Design the sliding pad for the telescopic tubes of a bedside leg trainer, 7,200 a year: a 70 mm square tube with 3 mm walls and 6 mm corner radii slides in a bore of 74 mm, and each of its four faces carries two pads near the hidden end, centred 24 mm either side of the face's middle. Fitters put none, one or two 0.5 mm shims under each pad to suit the measured bore, one being normal, and about 0.25 mm of play should then remain per side. The worst pad is pressed with 2.5 kN while the tube is wound along slowly, the tracks are greased, and the pad must enter the outer tube's sawn mouth without catching and stay put when the tube is drawn back.

The gap is 2 mm. Take off 0.5 for the shim and 0.25 for play, and the pad is 1.25 mm thick. At that size and 7,200 a year a small mould pays, and acetal slides well on steel.

The pad is 30 × 10 mm. Its outer edge lies 29 mm from the face's middle, just where the tube's corner radius begins, so it is wholly backed by flat metal. Bevelled sides, at 30°, lead it into the outer tube. About 220 mm² of face remains, and 2.5 kN presses it with 11 MPa.

Two pegs of 6 mm, 16 mm apart, hold it in holes in the tube's wall. They are 3.2 mm long, so 2.7 mm still engages over one shim. Each peg has a 3.5 mm bore, which lets it give as it is pressed in. With friction of 0.2 the pegs see 500 N, about 13 MPa in shear.

The part in CadQuery (millimetres):

```python
"""Slide pad. Its bevel leads it into the outer tube; its hollow pegs are pressed in."""

import cadquery as cq

SIDES = (1, -1)
OUTER = 80
INNER = 70
TUBE_WALL = 3
SLIDE_PLAY = 0.25
PAD_L = 30
PAD_W = 10
PEG_D = 6
PEG_PITCH = 16
SHIM_T = 0.5  # none, one or two go under each pad, to suit the measured bore
PAD_T = (OUTER - INNER) / 2 - TUBE_WALL - SLIDE_PLAY - SHIM_T

pad = (
    cq.Workplane("XY")
    .placeSketch(cq.Sketch().rect(PAD_L, PAD_W).vertices().fillet(3))
    .extrude(PAD_T, taper=30)
)
for s in SIDES:
    peg = cq.Solid.makeCone(
        PEG_D / 2 - 0.01, PEG_D / 2 + 0.05, 3.2, cq.Vector(s * PEG_PITCH / 2, 0, -3.2)
    )
    pad = pad.union(cq.Workplane(obj=peg))

bores = (
    cq.Workplane("XY")
    .pushPoints([(s * PEG_PITCH / 2, 0) for s in SIDES])
    .circle(1.75)
    .extrude(5, both=True)
)

result = pad.cut(bores)
```
